- Job: stop a timing pulley from creeping along a rover's axle towards the wheel bearing.
- Datum: the pulley's bearing-side face, a flat ring of 14 mm bore and 33 mm outside.
- Axle: 14 mm up to the datum, widening to 15.01 mm over the next 1 mm, then parallel.
- A 1 mm circlip on the axle has its near face 3.5 mm from the datum. Apart from its lugs it stands about 18 mm across.
- A second circlip, fixed in the housing around the axle, has lugs that reach in to 23 mm diameter. They don't turn; this part does.
- It goes on by hand from the 14 mm end.
- Load: 50 N along the axle, a tenth of the belt's greatest pull. Speed 195 rpm.
- Dry, inside a closed hull. 1,200 a year.

The part fills a 3.5 mm gap between pulley and circlip, so its length is 3.5 mm. A plain ring turned from 6061 bar does this.

The bore is 15.2 mm. It passes the 15.01 mm journal with 0.19 mm to spare, so it slides on by hand.

The outside has to lie between two circlips. At 19 mm it backs all of the axle's circlip but the tips of its lugs, and still leaves 2 mm all round to the fixed lugs at 23 mm. The wall is then 1.9 mm. The circlip covers less than 70 mm² of the end face, so 50 N presses with about 1 MPa. Aluminium is ample.

One outer edge has a 0.3 mm chamfer. The ring needs no key or screw, because pulley and circlip hold it between them.

CAD program (build123d, mm):

```python
"""Pulley spacer."""

from build123d import *

AXLE_D = 15
SHOULDER_D = 19
PULLEY_AT = 129
INNER_BEARING = 133.5
SHAFT_CLIP_T = 1
UP = (Align.CENTER, Align.CENTER, Align.MIN)


def sleeve(bore, outside, length, edge=0):
    with BuildPart() as part:
        Cylinder(outside / 2, length, align=UP)
        if edge:
            chamfer(part.edges().filter_by(GeomType.CIRCLE).sort_by(Axis.Z)[-1], edge)
        Hole(bore / 2)
    return part.part


PULLEY_SPACER = (AXLE_D + 0.2, SHOULDER_D, INNER_BEARING - SHAFT_CLIP_T - PULLEY_AT, 0.3)

result = sleeve(*PULLEY_SPACER)
```
